Crumbs must not reach the picture of a children's tablet, and the case must not press hard on the display's glass. This piece fills the gap between them. Datum: display centre, picture side up; mm.
- Display outline 105.5 x 67.2, lying in a fence with 0.25 to spare a side.
- The case's window is 97 x 55, centred at (0,2.5). Nothing may show inside it.
- The gap between case and glass is 1.4, and varies with moulding and display tolerances.
- The touch layer is live inside the window; pressure there reads as a touch.
- A thumb may push the display away from the case with 50 N.
- It must stay in place while the display is laid on it by hand.
- 100,000 a year.

The gap varies, so the filler has to be soft: self-adhesive foam, 2 mm thick, squeezed by 30% to 1.4 mm. That leaves spring both to follow a display that is pushed back and to take up tolerances without a hard spot on the glass. The adhesive holds it to the case while the display goes in.

It is a flat frame cut on a steel-rule die. The outside matches the display. The opening is 97.6 x 55.6 mm, 0.3 mm clear of the window all round, so the foam stays out of sight and off the live touch area.

The window lies off centre, which leaves borders of 3.95 mm at the sides, 8.3 mm at the bottom and 3.3 mm at the top. The narrowest is still wide enough to cut and handle.

The part in OpenSCAD (millimetres):

```openscad
// Display gasket. A foam frame on the display's dead border

$fn = 96;

CUT_GAP = 0.3;
SCREEN_Y = -3;
WINDOW = [97, 55];
LCD = [105.5, 67.2, 4.2];
LCD_Y = SCREEN_Y - 2.5;
FOAM = 2;

// A rectangle, with rounded corners if r is given.
module slab(size, at = [0, 0], r = 0) {
    translate(at)
        offset(r = r)
            square([size[0] - 2 * r, size[1] - 2 * r], center = true);
}

module window() {
    slab([for (v = WINDOW) v + 2 * CUT_GAP], [0, SCREEN_Y - LCD_Y], r = 1);
}

linear_extrude(FOAM)
    difference() {
        slab(LCD, r = 1);
        window();
    }
```
